This is the belly cover of a spraying drone's body. Datum: body centre at arm height; x right as seen from in front (the craft's own left), y to the tail, z up.

- Meets a 2 mm canopy at z = 0 on an eight-sided outline, 306 wide, 352 long, 338 across the diagonal flats. The canopy's rim has an inside rebate, half its thickness and 5.3 high.
- Four arms leave on the diagonals at z = 0 through rubber collars, 61 wide, 58 high.
- Hangs on eight M3 standoffs ending at z = -32: (±40, ±143), (±129, ±70).
- Leg sockets, 32 across, pass z = -39 at (±117, ±37), leaning 21°; rubber gaiters seal them.
- Grommets: 24 mm at (92, 0), 9 mm at (-95, 0).
- Antenna jacks, 6.35 mm, in both sides at y = 25, z = -8.
- Camera housing, 108 wide, on a flat nose wall near y = -171: screws at x = ±17, z = -6; lead at z = -14.
- Spray must run off, and any that enters must drain.
- 400 a year.

The shell carries only itself, the camera and the antennas, so 2 mm of ABS is enough. Injection moulding forms the facets, lap and screw wells together; a vacuum-formed tray would need the last two bonded in.

A tongue 5 mm high stands inside the rim and fits the canopy's rebate with 0.1 mm of play. It locates the canopy, and water has to climb it to get in. It stops square at the arm windows, whose edges lean 3.5° so that the mould's halves shut there without rubbing.

The floor lies at z = -40, below the standoffs. Eight hollow wells, 6 mm deep, rise to meet them, and the screw heads sit up inside. Inner corners are rounded 1 mm.

The leg holes are 37 mm: a leaning 32 mm socket needs about 35. Two 6 mm holes at (0, ±100) drain the floor. Surface tension sets their size: at 2.5 mm, a hanging drop of clean water would hold back 4 × 0.072 / (9810 × 0.0025) = 0.012 m, and up to 10 mm could stand on the 2 mm floor. At 6 mm it holds back 0.005 m, which leaves 3 mm at most, no more than a puddle on flat plastic. The nose is recessed to give the camera its flat, with 3.4 mm screw holes and a 9 mm hole for its lead.

The part in CadQuery (millimetres):

```python
"""Lower shell."""

import math
import cadquery as cq

ARM_Z = 454  # arm axes over the floor
ARM_ANGLES = (315, 45, 135, 225)  # front right, rear right, rear left, front left, as seen from in front
CLEAR = {3: 3.4, 4: 4.5, 5: 5.5}  # clearance holes, ISO 273
UP = (True, True, False)
SHELL_WALL = 2
SHELL_ROUND = SHELL_WALL / 2  # of the inside corners
SHELL_FLOOR = -40
NOSE_LINE = ((165, SHELL_FLOOR), (173, -33), (175.7, -16), (176, 0), (175.6, 16), (159, 63), (122, 89), (40, 109))  # the tail is alike
SIDE_LINE = ((142, SHELL_FLOOR), (151, -33), (152.7, -16), (153, 0), (152.2, 46), (144, 59), (64, 88))
CORNER_LINE = ((159, SHELL_FLOOR), (167.4, -33), (168.7, -16), (169, 0), (168.6, 16), (160.4, 50), (152, 59), (84, 88))
RECESS_LINE = ((170, -44), (171, 0), (170.6, 16), (164, 52))  # the camera's recess in the nose
RECESS_FLANK, FLANK_ANGLE = ((125.5, -44), (127.5, 0), (126, 52)), 27
LAP_H, LAP_PLAY = 5, 0.1  # the canopy's rim laps over a tongue of the lower shell, which locates it and sheds water
WINDOW_W, WINDOW_H, WINDOW_R = 61, 58, 10  # arm windows
SHUT_OFF = 3.5  # the edges of the arm windows lean where the halves of the mould shut on each other
SOCKET_HOLE = 37
DRAIN_D, SHELL_DRAINS = 6, ((0, -100), (0, 100))  # in smaller holes a hanging drop holds the water back
WELL_D, WELL_MOUTH = 12, 15  # screw wells in the lower shell
ANTENNA_Y, ANTENNA_Z, SMA_HOLE = 25, -8, 6.5  # SMA bulkhead
PLATE_T = 2
CLAMP_H = 24  # half of the room between the plates
DECK_Z = CLAMP_H + PLATE_T  # outer faces of the plates
PLATE_Y = 161
PLATE_CORNER = 158
SPACERS = [(sx * x, sy * y) for x, y in ((40, 143), (129, 70)) for sx in (-1, 1) for sy in (-1, 1)]
BOARD_LIFT = 6
MAIN_HOLE, MAIN_HOLE_D = (92, 0), 24  # the battery leads' way through plate and shell
PUMP_HOLE, PUMP_HOLE_D = (-95, 0), 9
SPLAY_X = 20
SPLAY_Y = 8
SKID_X = 259
TEE_Y = 92
FOAM_D = 48
SKID_Z = FOAM_D / 2
LEG_SLOPE = cq.Vector(math.tan(math.radians(SPLAY_X)), math.tan(math.radians(SPLAY_Y)), -1)
CAMERA_Z = -14
CAMERA_SCREWS = ((-17, 8), (17, 8))
CAMERA_HOLE_D = 9


def both_sides(corners):
    """The corners and their mirror images about the upright axis."""
    return [*corners, *[(-a, b) for a, b in corners[::-1]]]


def upright(angle, offset=0):
    """The upright plane through the centre whose x points along that bearing."""
    a = math.radians(angle)
    normal = cq.Vector(math.sin(a), -math.cos(a), 0)
    return cq.Workplane(cq.Plane(normal * offset, (math.cos(a), math.sin(a), 0), normal))


def faceted(angle, corners, inset=0):
    """An outline seen along that bearing, drawn in by inset and right through."""
    face = upright(angle, -400).polyline(corners).close()
    if inset:
        face = face.offset2D(-inset, "intersection")
    return face.extrude(800)


def leg_point(sx, sy, z):
    """Where a leg's axis passes that height."""
    return (sx * (SKID_X - (z - SKID_Z) * LEG_SLOPE.x), sy * (TEE_Y - (z - SKID_Z) * LEG_SLOPE.y))


LEGS = ((1, -1), (1, 1), (-1, 1), (-1, -1))


def skin(inset=0):
    """The body's faceted outside to just above the seam, or with inset the room in it."""
    body = cq.Workplane("XY").box(400, 400, 100).translate((0, 0, 2 * LAP_H - 50))
    for angle, line in ((90, NOSE_LINE), (0, SIDE_LINE), (45, CORNER_LINE), (135, CORNER_LINE)):
        body = body.intersect(faceted(angle, both_sides(line), inset))
    recess, flank = ([*line[::-1], (220, line[0][1]), (220, line[-1][1])] for line in (RECESS_LINE, RECESS_FLANK))
    pocket = (
        faceted(270, recess, -inset)
        .intersect(faceted(270 - FLANK_ANGLE, flank, -inset))
        .intersect(faceted(270 + FLANK_ANGLE, flank, -inset))
    )
    return body.cut(pocket)


def shell_room():
    """The room in the body, with its corners rounded."""
    core = skin(SHELL_WALL + SHELL_ROUND).solids()
    return core.shell(SHELL_ROUND).union(core)


def spar_section(w, h, r, draft):
    """A rounded square whose sides lean in from the parting line."""
    lean = h / 2 * math.tan(math.radians(draft))
    corners = both_sides([(w / 2 - lean, -h / 2), (w / 2, 0), (w / 2 - lean, h / 2)])
    return cq.Sketch().polygon([*corners, corners[0]]).vertices(">Y or <Y").fillet(r)


def arm_window(angle):
    a = math.radians(angle)
    normal = cq.Vector(math.cos(a), math.sin(a), 0)
    plane = cq.Plane(normal * (PLATE_CORNER - 3), (-math.sin(a), math.cos(a), 0), normal)
    return cq.Workplane(plane).placeSketch(spar_section(WINDOW_W, WINDOW_H, WINDOW_R, SHUT_OFF)).extrude(20)


def tongue(room):
    rim = (
        skin((SHELL_WALL + LAP_PLAY) / 2)
        .intersect(cq.Workplane("XY").box(400, 400, LAP_H, centered=UP))
        .cut(room.section().faces().extrude(LAP_H, combine=False))
    )
    for angle in ARM_ANGLES[:2]:  # it ends square at the arm windows
        rim = rim.cut(cq.Workplane("XY").box(400, WINDOW_W, LAP_H, centered=UP).rotate((0, 0, 0), (0, 0, 1), angle))
    return rim


def wells(inset):
    """The screw wells that rise from the shell's floor to the standoffs under the bottom plate."""
    foot = SHELL_FLOOR + (inset or -1) / 2
    top = -DECK_Z - BOARD_LIFT - SHELL_WALL + inset
    cone = cq.Solid.makeCone(
        WELL_MOUTH / 2 - SHELL_WALL + inset, WELL_D / 2 - SHELL_WALL + inset, top - foot, cq.Vector(0, 0, foot)
    )
    well = cq.Workplane(obj=cone).faces(">Z").edges().fillet(SHELL_ROUND + inset / 2).val()
    return cq.Workplane("XY").pushPoints(SPACERS).eachpoint(lambda loc: well.moved(loc))


room = shell_room()
shell = skin().cut(cq.Workplane("XY").box(400, 400, 4 * LAP_H, centered=UP)).cut(room)
for angle in ARM_ANGLES:
    shell = shell.cut(arm_window(angle))
shell = shell.union(tongue(room)).union(wells(SHELL_WALL))
shell = (
    shell.edges("%CIRCLE")
    .filter(lambda e: abs(e.Center().z - SHELL_FLOOR - SHELL_WALL) < 0.01)
    .fillet(SHELL_ROUND)  # the wells' feet
)
shell = shell.cut(wells(0))

floor_holes = (
    cq.Workplane("XY", origin=(0, 0, SHELL_FLOOR))
    .pushPoints(SPACERS)
    .circle(CLEAR[3] / 2)
    .pushPoints([leg_point(*leg, ARM_Z + SHELL_FLOOR + SHELL_WALL / 2) for leg in LEGS])
    .circle(SOCKET_HOLE / 2)
    .pushPoints([MAIN_HOLE])
    .circle(MAIN_HOLE_D / 2)
    .pushPoints([PUMP_HOLE])
    .circle(PUMP_HOLE_D / 2)
    .pushPoints(SHELL_DRAINS)
    .circle(DRAIN_D / 2)
    .extrude(-SHELL_FLOOR - DECK_Z)
)
antenna_holes = cq.Workplane("YZ").center(ANTENNA_Y, ANTENNA_Z).circle(SMA_HOLE / 2).extrude(200, both=True)
camera_holes = (
    cq.Workplane("XZ", origin=(0, -PLATE_Y - 3, 0))
    .pushPoints([(x, CAMERA_Z + z) for x, z in CAMERA_SCREWS])
    .circle(CLEAR[3] / 2)
    .pushPoints([(0, CAMERA_Z)])
    .circle(CAMERA_HOLE_D / 2)
    .extrude(15)  # behind the camera
)

result = shell.cut(floor_holes).cut(antenna_holes).cut(camera_holes)
```
